A robot's foot is open underneath, where its supply plug is reached, and this piece closes that opening against dust and splashes (IP54). The opening is a round recess 120 mm across and 5 mm deep, measured up from the bench face; its floor has six M3 threads, evenly spaced on a 112 mm circle, and an O-ring of 2 mm cord on a mean diameter of 102 mm that stands 0.45 mm proud. Nothing may touch the bench, including M3 button heads 1.65 mm high. It carries no load but the O-ring's push, comes off only for repairs, and 500 are made a year.

All this piece does is press an O-ring flat and stay clear of the bench, so it is a plain disc, laser cut from 5052-H32 sheet and tumbled to take off the burrs.

It is 2 mm thick. With the 1.65 mm screw heads that makes 3.65 mm in a 5 mm recess, which leaves 1.35 mm of air above the bench. The diameter is 119.4 mm, 0.3 mm clear all round, so it drops in without hunting.

Six 3.4 mm holes lie on the 112 mm circle. They stand 5 mm outside the O-ring's centre line, so the screws pull close to the seal and don't need seals of their own. About 2 mm of metal is left outside each hole, enough for a cover that only holds an O-ring down.

CAD program (CadQuery, mm):

```python
"""Base cover."""

import cadquery as cq

COVER_RECESS = 120
COVER = 2
COVER_CIRCLE = 112
COVER_SCREWS = 6
CLEARANCE = {2: 2.4, 3: 3.4, 4: 4.5, 5: 5.5, 6: 6.6}

result = (
    cq.Workplane("XY")
    .circle(COVER_RECESS / 2 - 0.3)
    .extrude(COVER)
    .faces(">Z")
    .workplane(origin=(0, 0, COVER))
    .polarArray(COVER_CIRCLE / 2, 0, 360, COVER_SCREWS)
    .hole(CLEARANCE[3])
)
```
